- Clamps the outer rings of two angular-contact ball bearings in the housing of a screw drive. Three drives in each instrument, so 120 a year.
- Datum: the bearings' outer face, z toward the motor.
- Bearings: 17 mm outside; the outer ring's face runs in to 14.3 mm, and the inner ring turns with the screw.
- Housing: aluminium, with an M20 × 1 thread from z 0.5 to 5.5.
- A lock nut, 10 across flats and 3 high, turns with the screw inside this part.
- A shaft coupling, 16 mm across, turns from z 5.5 on.
- Thrust up to 560 N.
- It is tightened from the motor's side, down the housing's bore.

Only the outer ring may be touched. A nose 1 mm high, from 14.5 to 16.5 mm across, presses on it and stays clear of the turning inner ring. Its area is 49 mm², so 560 N gives 11 MPa.

The 14.5 mm bore lets the lock nut turn inside with about 1.5 mm to spare at its corners. At 5 mm thick the ring ends 0.5 mm before the coupling.

With the coupling so close, nothing may stand up for a spanner. A slot 3 mm wide and 1.5 mm deep runs across the face instead, for a slotted key that comes down the bore.

Stainless 303 turns well, and its thread doesn't seize in the aluminium housing as an aluminium ring's might. The ring is turned, threaded and parted off from bar, then slotted on the mill.

The part in FreeCAD (millimetres):

```python
"""Ring nut."""

import FreeCAD as App
import Part
from FreeCAD import Vector

RING_NUT = dict(d=20, pitch=1, bore=14.5, t=5, nose=(16.5, 1), slot=(3, 1.5))  # holds a pair of angular-contact bearings against their lip


def ring_nut_blank():
    r, bore, (nose, relief), t = RING_NUT["d"] / 2, RING_NUT["bore"] / 2, RING_NUT["nose"], RING_NUT["t"]
    ring = Part.makeCylinder(nose / 2, relief).multiFuse([
        Part.makeCone(r - 0.6, r, 0.6, Vector(0, 0, relief)),
        Part.makeCylinder(r, t - relief - 0.6, Vector(0, 0, relief + 0.6)),
    ])
    return ring.cut(Part.makeCylinder(bore, t + 2, Vector(0, 0, -1)))


width, depth = RING_NUT["slot"]
length = RING_NUT["d"] + 2
slot = Part.makeBox(length, width, depth + 1, Vector(-length / 2, -width / 2, RING_NUT["t"] - depth))  # for a slotted key
ring = ring_nut_blank().cut(slot)

result = ring.removeSplitter()
Part.show(result)
```
